The motor that turns a welding robot about its base drives a large gear through this pinion.

- The mating gear has 82 teeth of module 2 and a 20° pressure angle. Its axis is 110 mm from the motor's.
- Measured from the motor's mounting face along its shaft, the gear's teeth lie from 35 to 51 mm.
- The motor shaft is 22 mm in diameter and 55 mm long, with a 6 mm key. The motor's centring spigot takes the first 5 mm.
- Motor and pinion are lowered together through a 68 mm bore.
- Peak torque is 14 N m in either direction at about 3,000 rpm, in grease.
- The pinion must not creep along the shaft.
- The maker can turn, grind, broach and hob, but has no nitriding furnace.
- 400 a year.

Centre distance and module fix the tooth count: 2 × 110 / 2 − 82 = 28. The tip diameter is then 60 mm, which passes the 68 mm bore.

The tooth force is 14 / 0.028 = 500 N, light for 16 mm of shared face, so running truth matters more than strength. I use 42CrMo4 bar that is already tempered, grind the bore, broach the keyway and hob the teeth last, true to that bore. No quench follows to distort them. An outside treater can nitride the flanks.

The teeth are 20 mm wide, 2 mm beyond the mating gear at each end, so small errors in height cost no contact. A 42 mm hub extends the piece to 36 mm. In it an M6 set screw presses on the key and stops the pinion from creeping. Over the keyway the hub still has 7 mm of wall for that thread.

The model, in CadQuery:

```python
"""J1 pinion. Origin: the middle of its toothed end, 53 mm from the motor's mounting face; z runs back toward the motor, so the hub is on the motor's side."""

import math
import cadquery as cq

BACKLASH = 0.04
J1_MODULE = 2
J1_TEETH = (28, 82)
SHAFT, KEY = 22, 6  # the J1 servo's shaft and its DIN 6885 key
FACE_WIDTH = 20
LENGTH = 36
HUB_RADIUS = 21


def polar(radius, degrees):
    return radius * math.cos(math.radians(degrees)), radius * math.sin(math.radians(degrees))


def tooth_flank(module, teeth, backlash=BACKLASH):
    """One flank of a 20 degree involute tooth, from root to tip: (radius, degrees from the tooth's middle)."""
    pitch, pressure = module * teeth / 2, math.radians(20)
    base, root, tip = pitch * math.cos(pressure), pitch - module * 1.25, pitch + module
    half = (math.pi / 2 - backlash / module) / teeth + math.tan(pressure) - pressure

    def involute(r):
        a = math.acos(min(base / r, 1))
        return math.degrees(half - math.tan(a) + a)

    foot = max(base, root + 0.3 * module)
    radii = [foot + (tip - foot) * k / 4 for k in range(5)]
    return [(root, involute(foot) + math.degrees(0.2 * module / root)), *((r, involute(r)) for r in radii)]


def gear_outline(module, teeth):
    """The gear's closed outline. One tooth points along x."""
    flank = tooth_flank(module, teeth)
    outline = cq.Workplane("XY")
    for k in range(teeth):
        a = 360 * k / teeth
        rise = [polar(r, a - w) for r, w in flank]
        fall = [polar(r, a + w) for r, w in flank[::-1]]
        outline = outline.lineTo(*rise[0]) if k else outline.moveTo(*rise[0])
        outline = (
            outline.lineTo(*rise[1])
            .threePointArc(rise[3], rise[5])
            .lineTo(*fall[0])
            .threePointArc(fall[2], fall[4])
            .lineTo(*fall[5])
        )
    return outline.close()


# toothed end, hub and bore
pinion = (
    gear_outline(J1_MODULE, J1_TEETH[0])
    .extrude(FACE_WIDTH)
    .faces(">Z")
    .workplane()
    .circle(HUB_RADIUS)
    .extrude(LENGTH - FACE_WIDTH)
    .faces(">Z")
    .edges()
    .chamfer(1)
    .faces(">Z")
    .workplane()
    .hole(SHAFT)
    .edges("%CIRCLE")
    .edges(cq.selectors.BoxSelector((-12, -12, -1), (12, 12, LENGTH + 1), boundingbox=True))
    .chamfer(0.5)
)

# M6 set screw, through the hub onto the key
screw = cq.Workplane("YZ", origin=(HUB_RADIUS + 0.2, 0, 28)).circle(6 / 2).extrude(-10.2)
pinion = pinion.cut(screw)

# keyway: how far it reaches from the axis
reach = SHAFT / 2 + 0.4 * KEY + 0.4
keyway = cq.Workplane("XY").box(reach, KEY, LENGTH, centered=(False, True, False))

result = pinion.cut(keyway)
```
